A folding propeller's two blades are held between a pair of identical pieces, one above and one below, and this is that piece. From the motor's axis, the blades pivot on M4 bolts 24 mm out on opposite sides. Two M4 screws, 11 mm out at right angles to that line, hold the pair on the motor through spacers 8 mm long. The blades' roots are 24 mm across and must swing freely between the pair. At 5,350 rpm each blade pulls outward with 2 kN, shared by the pair, and the motor's torque peaks at 3.8 N m. Spray and dust reach it all day. With six propellers a drone, 12,000 are wanted a year.

Everything here lies in one plane, and 12,000 a year pays for a die. I blank and pierce the piece from 3 mm 6061-T6 in one compound stroke, so the holes keep their places and the propeller its balance. Tumbling takes off the burr, and anodising guards against spray.

Each plate takes 1 kN a blade. That is 1,000/(4 x 3) = 83 MPa of bearing under the bolt. The end stands 8.5 mm beyond the pivot, which leaves 6.4 mm past the hole's edge: 1,000/(2 x 6.4 x 3) = 26 MPa in shear. Yield is 276 MPa.

The outline is a long octagon, 65 mm by 36 with rounded corners. It is widest at the motor's screws, and tapers to the pivots. All four screw holes are 4.2 mm. Two 10 mm holes lie between pivots and middle. The plate is symmetrical, so it fits either way up.

The model, in CadQuery:

```python
"""Blade clamp."""

import cadquery as cq

CLAMP_T = 3
CLAMP_SCREW_Y = 11
BLADE_PIVOT = 24


def both_sides(half):
    return [*half, *((x, -y) for x, y in reversed(half) if y)]


plate = (
    cq.Workplane("XY")
    .polyline(both_sides([(BLADE_PIVOT + 8.5, 7), (7, CLAMP_SCREW_Y + 7), (-7, CLAMP_SCREW_Y + 7), (-BLADE_PIVOT - 8.5, 7)]))
    .close()
    .extrude(CLAMP_T)
    .edges("|Z")
    .fillet(6)
    .faces(">Z")
    .workplane(origin=(0, 0, 0))
    .pushPoints([(-BLADE_PIVOT, 0), (BLADE_PIVOT, 0), (0, -CLAMP_SCREW_Y), (0, CLAMP_SCREW_Y)])
    .hole(2 * 2.1)
    .faces(">Z")
    .workplane(origin=(0, 0, 0))
    .pushPoints([(-10, 0), (10, 0)])
    .hole(2 * 5)
)

result = plate
```
